Where each arm of a spraying quadcopter leaves the canopy, rain and chemical mist must be kept out. We need the seal for that gap.

The arm's seat is a square-edged metal block, 46 mm wide and 42 mm high. The canopy comes down over it with a notch that is open at the bottom: 49.2 mm wide, its top edge 1.6 mm above the block. A flat rubber strip closes the notch from below, its face 1.5 mm under the block. The strip is 2 mm thick and reaches out to 238.6 mm; the plate that it is bonded under ends at 234.9 mm.

Measured outward from the craft's centre, the leaning canopy wall lies between 235.9 and 239.7 mm. The block is free from 234.9 to 242 mm, where a lug begins on one side. The canopy is lifted off for service, and the seal must stay behind on the block. We need 1,600 a year.

A closed ring round the block seals all four sides with one part and has no joint to leak. It is moulded in EPDM, which stands weather and water-based sprays. A plain two-part mould makes it, since nothing is undercut.

The inside is 46 × 42 mm, to fit the block. The wall is 2 mm against gaps of 1.6 mm at the sides and top, so the notch squeezes it by a fifth. Below, the strip is rubber too and hangs free past its plate. It bends away under the ring, so the squeeze there is less than an eighth (0.5 mm shared by 4 mm of rubber). The 0.5 mm overlap still keeps the two in touch, which is enough against rain and mist.

The ring is 7 mm long and starts at 235 mm, so it covers the whole lean of the canopy wall and fits in front of the lug. The outer corners have a 0.8 mm radius. The ring is bonded to the block, so it stays there when the canopy lifts.

CAD program (OpenSCAD, mm):

```openscad
// Arm seal. Keeps rain and spray out of the canopy's notch; below, it bears on the flat rubber strip.
// z points outward along the arm, and z = 0 lies 235 mm from the craft's centre; x runs across the block, y points up.

$fn = 96;

PLATE_GAP = 42;
ROOT_W = 46;                        // the block is ROOT_W wide and PLATE_GAP high
SEAL_L = 7;
SEAL_WALL = 2;
CORNER_R = 0.8;

module seal() {
    linear_extrude(SEAL_L)
        difference() {
            offset(r = CORNER_R) offset(delta = -CORNER_R)
                square([ROOT_W + 2 * SEAL_WALL, PLATE_GAP + 2 * SEAL_WALL], center = true);
            square([ROOT_W, PLATE_GAP], center = true);
        }
}

seal();
```
